Under each jaw of a gripper hangs a carrier for an M6 x 25 target screw, which an inductive switch senses and which a key turns along the jaw's travel to set the switching point. Take the centre of the seat's floor in the jaw as datum, x outward: the seat is 22.1 x 12.1 mm with R3.5 corners and 9 deep, with an M4 thread 10 deep at x = −5, and the target's axis must run along x, 17.5 below the floor. The jaw slides over a pocket in the body, 14 wide, whose floor is 25 below the datum and whose walls come no closer than x = 13 outward and −15.5 inward. The only load is the torque of the target's locking stripe, and 600 a year are needed.

The target needs a long thread low down, and the fixing needs a thin foot high up, so the part is an L milled from flat C45 bar and blackened. Steel holds an M6 thread that is turned again and again.

In plan it is 22 x 12 with R4 corners. It drops into the seat with 0.1 mm of play, and the seat stops it turning when the key does. The foot is 4 thick. The M4 head below it ends 8 mm down, still inside the 9 mm seat.

The post is 9 long in x, at the outer end, which gives the M6 thread 1.5 diameters. It reaches 23.5 down and so clears the pocket's floor by 1.5, and its outer face at x = 11 stays 2 mm from the pocket's end.

CAD program (FreeCAD, mm):

```python
"""Sensing nut."""

import FreeCAD as App
import Part
from FreeCAD import Vector

BODY_H = 71
EDGE = 0.5  # broken edges and lead-ins
THREADS = {"M4": (4, 0.7, 3.3), "M5": (5, 0.8, 4.2), "M6": (6, 1, 5), "M8": (8, 1.25, 6.8), "M10": (10, 1.5, 8.5), "M12": (12, 1.75, 10.2), "G1/4": (13.16, 1.337, 11.8)}
M4_HOLE = 4.5
TUNNEL_Z = 62.5
NUT_L = 22
NUT_W = 12
NUT_H = 23.5
NUT_R = 4
NUT_FOOT = 4
NUT_POST = 9
NUT_SEAT = 9
NUT_SCREW_X = -5
NUT_DROP = BODY_H + NUT_SEAT - TUNNEL_Z
DOWN = Vector(0, 0, -1)


def hole(place, direction, d, depth, lead=EDGE):
    """A hole with its lead-in, from a place on a face into the part."""
    tool = Part.makeCylinder(d / 2, depth, place, direction)
    if lead:
        tool = tool.fuse(Part.makeCone(d / 2 + lead, d / 2, lead, place, direction))
    return tool


nut = Part.makeBox(NUT_L, NUT_W, NUT_H, Vector(-NUT_L / 2, -NUT_W / 2, -NUT_H))
corners = [e for e in nut.Edges if abs(e.BoundBox.ZLength - NUT_H) < 0.01]
nut = nut.makeFillet(NUT_R, corners)

# the step leaves a foot for its screw, and a post for the target
step = Part.makeBox(NUT_L, NUT_W, NUT_H, Vector(-NUT_L / 2 - NUT_POST, -NUT_W / 2, -NUT_FOOT - NUT_H))
nut = nut.cut(step)
nut = nut.cut(hole(Vector(NUT_SCREW_X, 0, 0), DOWN, M4_HOLE, NUT_FOOT, 0))
nut = nut.cut(hole(Vector(NUT_L / 2, 0, -NUT_DROP), Vector(-1, 0, 0), THREADS["M6"][0], NUT_POST, EDGE))

result = nut.removeSplitter()
Part.show(result)
```
